This small piece closes the top of a pressure cooker's safety valve and holds its spring down. 100,000 a year.

Heights are from the lid. The valve's steel cup has a 9 mm bore and a 12 mm outside, and is open at the top, at 20 mm. Inside, an 8 mm ball rests with its top at 11.6 mm. A spring of 0.5 mm wire, 7.4 mm outside, stands on the ball and must end at exactly 17.5 mm, because that height sets the opening pressure. The ball may lift by 2 mm and no further.

The spring pushes with 2.75 N shut and about 3.4 N at full lift. The housing's roof is at 22.7 mm. Hot steam passes below. Nobody should be able to reset the valve at home.

The height of the spring's seat must come from the part and not from the fitter. An 11 mm head therefore lands on the cup's rim, and the shoulder below it is then at 17.5 mm. There is no thread to adjust or to work loose.

The plug is cold headed from 304 in one blow. The 2.5 mm between shoulder and head is knurled to 9.06 mm and pressed into the 9 mm bore, which holds far more than the spring's few newtons.

Below the shoulder, a 6 mm spigot enters the spring, whose inside is 6.4 mm, and keeps it central over the ball. The spigot ends at 13.6 mm, so it also stops the ball after 2 mm of lift. The head is 1.2 mm thick and stays 1.5 mm under the roof.

The part in CadQuery (millimetres):

```python
"""Safety plug. Knurled, and pressed into the cup up to its head; its spigot centres the spring and stops the ball."""

from math import sqrt
import cadquery as cq

SAFETY_BORE = 5
SAFETY_SEAT = 4.5
SAFETY_LIFT = 2
BALL_D = 8
CUP_BORE = 9
CUP_TOP = 20
PLUG_Z = 17.5
BALL_Z = SAFETY_SEAT + sqrt(BALL_D ** 2 - SAFETY_BORE ** 2) / 2

BALL_STOP = BALL_Z + BALL_D / 2 + SAFETY_LIFT
PLUG_LINE = [(0, BALL_STOP), (3, BALL_STOP), (3, PLUG_Z), (CUP_BORE / 2 + 0.03, PLUG_Z), (CUP_BORE / 2 + 0.03, CUP_TOP), (5.5, CUP_TOP), (5.5, CUP_TOP + 1.2), (0, CUP_TOP + 1.2)]

plug = cq.Workplane("XZ").polyline(PLUG_LINE).close().revolve(360, (0, 0, 0), (0, 1, 0))

result = plug
```
